Two side brushes on a floor robot must turn in opposite ways from one gearbox shaft. This part does both jobs: two of them mesh with each other, and each drives a brush by a belt.

The two shafts are 13.2 mm apart and turn at 250 rpm. Heights from the floor: each shaft is 3 mm thick up to 41.8 mm, then 2 mm thick and knurled up to 44.8 mm. Its bearing, 5.1 mm across, stands up to 41.6 mm from a lid whose top is at 39.9 mm. The shell's ceiling is at 45.6 mm. The belt is rubber, 1.2 mm square, and runs at 43.3 mm to a pulley of 20 mm pitch diameter; the brush should turn at 125 rpm.

The belt pulls with about 0.5 N, and a brush needs up to 3 mN m. The gearbox makes 400,000 of these a year necessary.

Halving the speed onto a 20 mm pulley needs a pitch diameter of 10 mm. Equal gears at 13.2 mm centres can have 22 teeth of module 0.6. The brush's 3 mN m is 1.5 here, or 0.23 N at the teeth, so a face of 1.7 mm is ample and acetal can run on acetal.

The height is tight, so I put the teeth round the bearing: a recess 5.7 mm across lets the gear sit down over it, 0.2 mm above the lid. The belt then pulls only 1.7 mm above the bearing's end.

The 1.98 mm bore is pressed on the knurled end until the gear meets the shaft's shoulder at 41.8 mm. The groove is 1.3 mm wide for the 1.2 mm belt. A ring-shaped hollow from the top keeps the pulley's walls near 1 mm, so they shrink evenly. It is moulded, with two slides forming the groove.

The part in FreeCAD (millimetres):

```python
"""Belt gear. Recessed over the lid's bearing, so that the belt pulls close to it."""

import FreeCAD as App
import Part
from FreeCAD import Vector
from math import acos, cos, degrees, pi, radians, sin, tan

DRAFT = 1
RIB = 1.2
LEAD_IN = 0.3
KNURL_FIT = 0.02
MODULE = 0.6
PRESSURE_ANGLE = 20
BACKLASH = 0.12
BELT_GEAR_TEETH = 22
SHAFT_D = 2
BEARING_D = 5.1
BELT = 1.2
BELT_Z = 43.3
SMALL_PULLEY_D = 10
PULLEY_W = 3
BELT_GEAR_Z = 40.1
BELT_SEAT_Z, BELT_TOP_Z = BELT_Z - PULLEY_W / 2, BELT_Z + PULLEY_W / 2


def lean(height, angle=DRAFT):
    return height * tan(radians(angle))


def polar(radius, angle):
    return Vector(radius * cos(radians(angle)), radius * sin(radians(angle)), 0)


def peg(d, z0, z1, angle):
    """A round boss or core: d across at z0, narrowing by its draft up to z1."""
    return Part.makeCone(d / 2, d / 2 - lean(z1 - z0, angle), z1 - z0, Vector(0, 0, z0))


def bore(d, z0, z1):
    """A hole from z0 up to z1, with a lead-in at z0."""
    hole = Part.makeCylinder(d / 2, z1 - z0, Vector(0, 0, z0))
    return hole.fuse(peg(d + 2 * LEAD_IN, z0, z0 + LEAD_IN, 45))


def revolved(*corners):
    """An upright section through corners (r, z), turned around the Z axis."""
    points = [Vector(r, 0, z) for r, z in corners]
    outline = Part.Face(Part.makePolygon(points + points[:1]))
    return outline.revolve(Vector(0, 0, 0), Vector(0, 0, 1), 360)


def toothed(teeth, module=MODULE):
    """Involute teeth, one of them on +x."""
    alpha = radians(PRESSURE_ANGLE)
    pitch_r = module * teeth / 2
    base_r, tip_r, root_r = pitch_r * cos(alpha), pitch_r + module, pitch_r - module * 1.25

    def flank(r, side, step):
        roll = acos(min(base_r / r, 1))
        half = (pi / 2 - BACKLASH / module) / teeth + tan(alpha) - alpha - tan(roll) + roll
        return polar(r, 360 * step / teeth + side * degrees(half))

    edges = []
    for k in range(teeth):
        root_a, base_a, mid_a, tip_a = [flank(r, -1, k) for r in (root_r, base_r, (base_r + tip_r) / 2, tip_r)]
        root_b, base_b, mid_b, tip_b = [flank(r, 1, k) for r in (root_r, base_r, (base_r + tip_r) / 2, tip_r)]
        edges += [
            Part.LineSegment(root_a, base_a).toShape(),
            Part.Arc(base_a, mid_a, tip_a).toShape(),
            Part.LineSegment(tip_a, tip_b).toShape(),
            Part.Arc(tip_b, mid_b, base_b).toShape(),
            Part.LineSegment(base_b, root_b).toShape(),
            Part.LineSegment(root_b, flank(root_r, -1, (k + 1) % teeth)).toShape(),
        ]
    return Part.Face(Part.Wire(edges))


def hollow(outer_d, inner_d, z0, z1):
    """A ring-shaped core from the face z0 down or up to z1, which keeps a wheel's walls even."""
    slope = lean(abs(z1 - z0), 2)
    return revolved((inner_d / 2, z0), (outer_d / 2, z0), (outer_d / 2 - slope, z1), (inner_d / 2 + slope, z1))


def belt_groove(pitch_d):
    """Corners of a pulley's rim, from its lower face to its upper one."""
    seat_r, rim_r, half = (pitch_d - BELT) / 2, (pitch_d + BELT) / 2, BELT / 2 + 0.05
    return [(rim_r, BELT_Z - PULLEY_W / 2), (rim_r, BELT_Z - half - 0.05), (seat_r, BELT_Z - half), (seat_r, BELT_Z + half), (rim_r, BELT_Z + half + 0.05), (rim_r, BELT_Z + PULLEY_W / 2)]


low, top = BELT_SEAT_Z, BELT_TOP_Z
gear = toothed(BELT_GEAR_TEETH).extrude(Vector(0, 0, low - BELT_GEAR_Z))
gear.translate(Vector(0, 0, BELT_GEAR_Z))
gear = gear.fuse(revolved((0, low), *belt_groove(SMALL_PULLEY_D), (0, top))).removeSplitter()
gear = gear.cut(hollow(6.8, 4.2, top, low + RIB))
gear = gear.cut(peg(BEARING_D + 0.6, BELT_GEAR_Z, low, DRAFT))
gear = gear.cut(bore(SHAFT_D - KNURL_FIT, low, top))

result = gear.removeSplitter()
Part.show(result)
```
